One sprung pole of a charging head, pressed on a convex contact strip of 77 mm radius and 10 mm height. Datum: middle of the carrier's back, pole at mid-travel; y back (mm).

- Block's centre at y -100.
- Pocket: 98 wide, 10.4 high, between plastic faces. It must still slide when the print is 0.3 small.
- Two fixed pins of 8.4 at x ±39, y -24 allow 1.6 of travel along y.
- Two springs, 6 across, at x ±28 and mid-height. They stand on a wall at y -2, and are 17.0 long at mid-travel.
- Carrier bosses fill the space behind y -13 between x ±36, and round ones, 6 across, stand at x ±38, y -8.5; the back wall is open from 41 to 49 on each side.
- Lead: M3 ring lug, fitted from behind at x 45.
- 18 A for four hours; low contact resistance; light, as it moves on an arm.
- Ten a year.

Aluminium weighs a third of brass and carries the current easily. The middle is only 7 × 10 mm: 18 / 70 = 0.26 A/mm². Bare aluminium grows an insulating oxide, so the pole is nickel-plated.

It is milled from 7075 plate, as the curved face and the sliding faces need to be true. The width is 97.3 mm, which leaves 0.35 mm at each end of the pocket, and still 0.2 mm when the print is small. The thickness is 10 mm, with 0.4 mm to slide in.

The back is cut away to y -16 between the ears, clear of the bosses through the whole travel. Inner corners of 5.5 mm radius suit a stout cutter. The two ears guide the pole and reach through the open back wall, and one is tapped M3 for the lug.

Holes of 10 mm over the 8.4 mm pins set the travel. Spring seats 3 mm deep bring the springs to 17 mm, and their pointed floors are left by the drill.

The part in build123d (millimetres):

```python
"""Electrode. It floats on two springs, so that both poles touch a block that is pitched by up to 4 degrees.
x and y are from the middle of the carrier's back, z is from the electrode's underside."""

from build123d import *

FIT = 0.2                                   # play of a spring in its seat
DRILL_POINT = 0.3                           # height of a drill's point, in diameters
FACE_R, FACE_Y = 77, -100                   # the convex block of the robot to be charged, when docked
POCKET_X = 49
ELECTRODE_T = 10
ELECTRODE_CORNER = 1
POLE_PLAY = 0.35                            # at each end of an electrode: it still slides in a pocket that has shrunk and is cold
STOP_X = 39
STOP_Y = -24
STOP_HOLE = 10
ELECTRODE_BACK, NOTCH_X, NOTCH_Y, NOTCH_R = 1, 41.5, -16, 5.5   # back of an electrode, between its two guide ears
SPRING_X = 28
SPRING_D = 6
SPRING_SEAT = 3
TERMINAL_X, TERMINAL_DEPTH = 45, 9
Y = Vector(0, 1, 0)
Z = Vector(0, 0, 1)
UP = (Align.CENTER, Align.CENTER, Align.MIN)


def at(point, z, x=None):
    """A place at a point, with its z (and x) axis along the given ways."""
    return Plane(Vector(point), x_dir=x, z_dir=z).location


def bore(point, along, d, depth, lead=0):
    with Locations(at(point, along)):
        Cylinder(d / 2, depth, align=UP, mode=Mode.SUBTRACT)
        if lead:
            Cone(d / 2 + lead, d / 2, lead, align=UP, mode=Mode.SUBTRACT)


ELECTRODE_X = POCKET_X - POLE_PLAY
TERMINAL = (TERMINAL_X, ELECTRODE_BACK, ELECTRODE_T / 2)
SPRING_SEATS = [(s * SPRING_X, NOTCH_Y, ELECTRODE_T / 2) for s in (1, -1)]


def electrode_outline():
    with BuildSketch() as outline:
        with Locations((0, ELECTRODE_BACK)):
            Rectangle(2 * ELECTRODE_X, 50, align=(Align.CENTER, Align.MAX))
        with Locations((0, FACE_Y)):
            Circle(FACE_R, mode=Mode.SUBTRACT)
        with Locations((0, NOTCH_Y)):
            RectangleRounded(2 * NOTCH_X, 50, NOTCH_R, align=(Align.CENTER, Align.MIN), mode=Mode.SUBTRACT)
        fillet([v for v in outline.vertices() if not NOTCH_Y - 1 < v.Y < ELECTRODE_BACK - 1], ELECTRODE_CORNER)
    return outline.sketch


outline = electrode_outline()
with BuildPart() as electrode:
    extrude(outline, ELECTRODE_T, dir=Z)
    for s in (1, -1):
        bore((s * STOP_X, STOP_Y, 0), Z, STOP_HOLE, ELECTRODE_T)
    for seat in SPRING_SEATS:
        bore(seat, -Y, SPRING_D + FIT, SPRING_SEAT)
        with Locations(at(Vector(seat) - Y * SPRING_SEAT, -Y)):
            Cone((SPRING_D + FIT) / 2, 0, DRILL_POINT * (SPRING_D + FIT), align=UP, mode=Mode.SUBTRACT)
    bore(TERMINAL, -Y, 3, TERMINAL_DEPTH)
    bore(TERMINAL, -Y, 2.5, TERMINAL_DEPTH + 2)

result = electrode.part
```
